People will lean on a stacker's plastic hood. Its upper edge ends in front of a steel wall with nothing below it, and needs a stop before it bends too far. Heights are from the floor, sideways from the truck's centre plane.

- Hood: 5 mm ABS. Its edge ends 3 mm short of the wall.
- The underside near that edge is at about 1,036 in the middle, 1,031 at 330 to each side and 1,028 at 385.
- Wall: flat 3 mm steel sheet, 890 wide, from 976 to 1,107.
- The hood must lie free of the stop until somebody leans on it, and must lift off upwards.
- Load: 1 kN, on any 100 mm of length.
- Fitters reach in here; leave no sharp ends.
- Production: 150 a year.

A plain ledge welded to the wall does this job. It is a bar of 6 mm S235, 660 × 25 mm, laser-cut and left flat; it stays on the wall when the hood lifts off.

- Set with its top at 1,029, it leaves a gap of about 7 mm in the middle and 2 mm at the ends. The hood gives a little under a hand and then finds support.
- The length follows from the hood's curve. At 385 mm from the middle the hood is down to 1,028, so a longer straight bar at this height would touch it all the time. It ends at 330.
- The depth of 25 mm puts 22 mm under the hood, as its edge stops 3 mm short of the wall.
- With 1 kN at the outer edge of a 100 mm stretch, the root bends with 25,000 / 600 = 42 MPa.
- The two outer corners are rounded to 10 mm for the fitters' hands.

The part in CadQuery (millimetres):

```python
"""Hood rest. z = 0 is its underside, 1,023 above the floor; y = 0 is the wall's face, and the hood lies toward -y."""

import cadquery as cq

HOOD_REST = (660, 25, 6)

result = (
    cq.Workplane("XY")
    .box(*HOOD_REST, centered=(True, False, False))
    .translate((0, -HOOD_REST[1], 0))
    .edges("|Z and <Y")
    .fillet(10)
)
```
